The flight electronics of a delivery drone sit on its top deck and need a lid. Datum: deck centre, x right, y aft, z up from the deck, in mm.
- Held by M3 screws into the deck at (±97, 0) and (±44, 83).
- Covers a tray 72 × 122 centred at (0, −7), with units up to z = 22.
- Carries a fan 30 × 30 × 7 centred at (0, −30), top face at z = 33.5, by 2.9 mm screws at (12, −18) and (−12, −42).
- A mast's foot, 30 × 15, stands through it at (0, −127).
- Antenna leads of 2.8 pass under its edge at (±34, 95). A chute from y = 60 to 92, 48 wide and up to z = 28, catches rainwater; it narrows to 24 at its end, and the water leaves at (0, 95).
- Stay 30 clear of the arm locks' pivots, at radius 152 every 60° from x.
- Let warm air out over the chute, at y = 66 to 86.
- Sun, rain, 0 to 40 °C; 300 a year.

ASA stands sunlight without paint, and injection moulding gives vents, screw wells and fan bosses in one shot. The cover is 42 mm high with a 1.6 mm wall. Its sides lean 12°, so it leaves the mould easily, and its sloping facets shed rain.

Thin ribs under the roof stiffen the flat part. Two bosses reach down from it to the fan's top face. The four screws sit in wells with a 2.5 mm floor, so short screws reach the deck. A rim stands all round each well, up to z = 25. On the wells' high side the roof reaches z = 20 at the sides and z = 24 at the rear, so with a rim up to z = 19 rain would run off the roof into the well and stand on the screw. This rim stands 1 to 5 mm above the roof there, and the water runs round it; only what falls straight into the 7 mm mouth gets in.

Seven slots, 3.1 to 3.7 mm wide, lie at the rear above the chute, so water that enters there falls into it. A notch 26 × 5 mm in the rim lets that water out, and two smaller notches pass the antenna leads. More slots in the nose and front flanks let air in. An opening of about 39 × 22 mm clears the mast's foot.

CAD program (FreeCAD, mm):

```python
"""Top cover."""

import FreeCAD as App
import Part
from FreeCAD import Vector
from math import cos, radians, sin, tan

DRAFT = 0.7  # on moulded walls
CLEAR = {2.2: 2.5, 2.5: 2.9, 2.9: 3.2, 3: 3.4, 4: 4.5}  # clearance hole for each screw
PILOT = {2.2: 1.8, 2.9: 2.3}  # core hole for each thread-forming screw
COVER_RIM = [(30, -152), (53, -99), (56, -78), (76, -47), (107, -31), (108, 26), (50, 95)]
COVER_H, COVER_WALL, COVER_LEAN = 42, 1.6, 12
COVER_FACETS = [((0, -87, 42), (56, -42, 42), (25, -150, 12)), ((56, -42, 42), (104, -30, 13), (58, -80, 25)),
                ((56, -42, 42), (56, 32, 42), (105, 0, 13)), ((56, 32, 42), (105, 25, 13), (49, 92, 13)),
                ((0, 57, 42), (30, 57, 42), (0, 92, 13))]
COVER_SCREWS = [(97, 0), (-97, 0), (44, 83), (-44, 83)]
COVER_WELL_Z, COVER_WELL_RIM = 2.5, 25  # the roof reaches z = 24 beside the rear wells
COVER_ARROW = [(0, -98), (4, -88.5), (0, -90.5), (-4, -88.5)]  # sunk in the front ridge
FAN_Y, FAN, FAN_Z, FAN_HOLES = -30, (30, 7), 26.5, 24
CHUTE_MOUTH = (26, 5)
MASTS = [(0, -127, 0), (59, 107, 0), (-59, 107, 180)]  # place, and the way that each folds
UP, DOWN = Vector(0, 0, 1), Vector(0, 0, -1)


def peg(at, way, d, length, taper=0):
    """A round peg; with taper it narrows along its way."""
    if taper:
        tip = d / 2 - length * tan(radians(taper))
        return Part.makeCone(d / 2, tip, length, Vector(*at), way)
    return Part.makeCylinder(d / 2, length, Vector(*at), way)


def outline(points, z=0, inset=0):
    """A closed polygon at height z; a counterclockwise one can be inset, with sharp corners."""
    points = [Vector(x, y, z) for x, y in points]
    corners = []
    for before, point, after in zip(points[-1:] + points[:-1], points, points[1:] + points[:1]):
        m = UP.cross(point - before).normalize()
        n = UP.cross(after - point).normalize()
        corners.append(point + (m + n) * (inset / (1 + m.dot(n))))
    return Part.makePolygon(corners + corners[:1])


def oblong(a, b, z, radius=0):
    """A rectangle at height z, with round corners if there is a radius."""
    (x0, x1), (y0, y1) = a, b
    if not radius:
        return outline([(x0, y0), (x1, y0), (x1, y1), (x0, y1)], z)
    arcs = []
    for x, y, start in ((x1 - radius, y0 + radius, -90), (x1 - radius, y1 - radius, 0),
                        (x0 + radius, y1 - radius, 90), (x0 + radius, y0 + radius, 180)):
        arcs.append(Part.Arc(*[Vector(x + radius * cos(radians(t)), y + radius * sin(radians(t)), z)
                               for t in (start, start + 45, start + 90)]))
    edges = []
    for arc, following in zip(arcs, arcs[1:] + arcs[:1]):
        edges += [arc.toShape(), Part.LineSegment(arc.EndPoint, following.StartPoint).toShape()]
    return Part.Wire(edges)


def drafted(a, b, z, amount, taper=DRAFT, radius=0):
    """An oblong block from a parting plane at z, up or down by amount, narrowing away from it."""
    d = abs(amount) * tan(radians(taper))
    end = oblong((a[0] + d, a[1] - d), (b[0] + d, b[1] - d), z + amount, radius - d if radius else 0)
    return Part.makeLoft([oblong(a, b, z, radius), end], True, True)


SIDES = (1, -1)


def cover_form(wall=0):
    """The top cover as one solid; with a wall, the room inside it."""
    rim = COVER_RIM + [(-x, y) for x, y in reversed(COVER_RIM)]
    inward = wall / cos(radians(COVER_LEAN))
    levels = [outline(rim, z, inward + z * tan(radians(COVER_LEAN))) for z in (0, COVER_H - wall)]
    form = Part.makeLoft(levels, True, True)
    for facet in COVER_FACETS:
        for s in SIDES:
            a, b, c = [Vector(s * x, y, z) for x, y, z in facet]
            normal = (b - a).cross(c - a).normalize()
            if normal.z < 0:
                normal = normal * -1
            waste = Part.makeBox(600, 600, 300, Vector(-300, -300, 0))
            waste.Placement = App.Placement(a - normal * (wall + 0.2), App.Rotation(UP, normal))
            form = form.cut(waste)
    return form


COVER_NOTCHES = [(34, 95), (-34, 95)]


def cover_notches():
    """Ways for the antenna leads under the rim, and for the water from the chute."""
    notches = [drafted((x - 3, x + 3), (y - 4, y), 0, 5.5, 3) for x, y in COVER_NOTCHES]
    notches.append(drafted((-CHUTE_MOUTH[0] / 2, CHUTE_MOUTH[0] / 2), (COVER_RIM[-1][1] - 4, COVER_RIM[-1][1]),
                           0, CHUTE_MOUTH[1], 3))
    return notches


def cover_wells():
    wells = []
    for x, y in COVER_SCREWS:
        wells.append(peg((x, y, 26), DOWN, 7.2, 26 - COVER_WELL_Z, 1.5))
        wells.append(peg((x, y, 0), UP, CLEAR[3], COVER_WELL_Z))
    return wells


FAN_SCREWS = [(s * FAN_HOLES / 2, FAN_Y + s * FAN_HOLES / 2) for s in SIDES]

roof = COVER_H - 1
inside = [peg((x, y, 26), DOWN, 10.2, 26, 1.5) for x, y in COVER_SCREWS]
for y in (-55, -5, 30):
    inside.append(drafted((-70, 70), (y - 0.6, y + 0.6), roof, -6))
for x in (-28, 28):
    inside.append(drafted((x - 0.6, x + 0.6), (-80, 62), roof, -6))
for x, y in FAN_SCREWS:
    inside.append(peg((x, y, roof), DOWN, 6, roof - FAN_Z - FAN[1], 1))
inside = inside[0].multiFuse(inside[1:]).removeSplitter().common(cover_form(COVER_WALL / 2))

cover = cover_form().cut(cover_form(COVER_WALL))
cover = cover.fuse(inside).removeSplitter()
# a rim stands all round each well; it starts under the roof's low side
rims = [peg((x, y, 12), UP, 9.4, COVER_WELL_RIM - 12, DRAFT) for x, y in COVER_SCREWS]
cover = cover.multiFuse(rims).removeSplitter()

arrow = Part.Face(outline(COVER_ARROW)).extrude(Vector(0, 0, COVER_H))
cover = cover.cut(arrow.cut(cover_form().translated(Vector(0, 0, -0.4))))
cover = cover.cut(cover_wells())
cover = cover.cut(cover_notches())
cover = cover.cut([peg((x, y, FAN_Z + FAN[1]), UP, PILOT[2.9], 6.8) for x, y in FAN_SCREWS])

above = COVER_H
vents = []
for i in range(-3, 4):  # rear vent
    vents.append(drafted((6 * i - 2, 6 * i + 2), (66, 86), above, -30, 1, 1.8))
for s in SIDES:  # front vents
    a, b = [Vector(s * x, y, COVER_H) for x, y in COVER_RIM[2:4]]
    wall = App.Placement((a + b) * 0.5, App.Rotation(Vector(1, 0, 0), b - a))
    for i in (-1.5, -0.5, 0.5, 1.5):
        vent = drafted((6 * i - 2.2, 6 * i + 2.2), sorted((-s * 2, s * 8)), 0, 5 - COVER_H, 1)
        vent.Placement = wall
        vents.append(vent)
cover = cover.cut(vents)

x, y, _ = MASTS[0]  # the front mast stands in a recess of the nose
cover = cover.cut(drafted((x - 20, x + 20), (y - 12, y + 11), above, -COVER_H, 1, 4))
# grille in the nose
cover = cover.cut([drafted((4 * i - 1.6, 4 * i + 1.6), (-155, -144), above, 4 - COVER_H) for i in range(-5, 6)])

result = cover.removeSplitter()
Part.show(result)
```
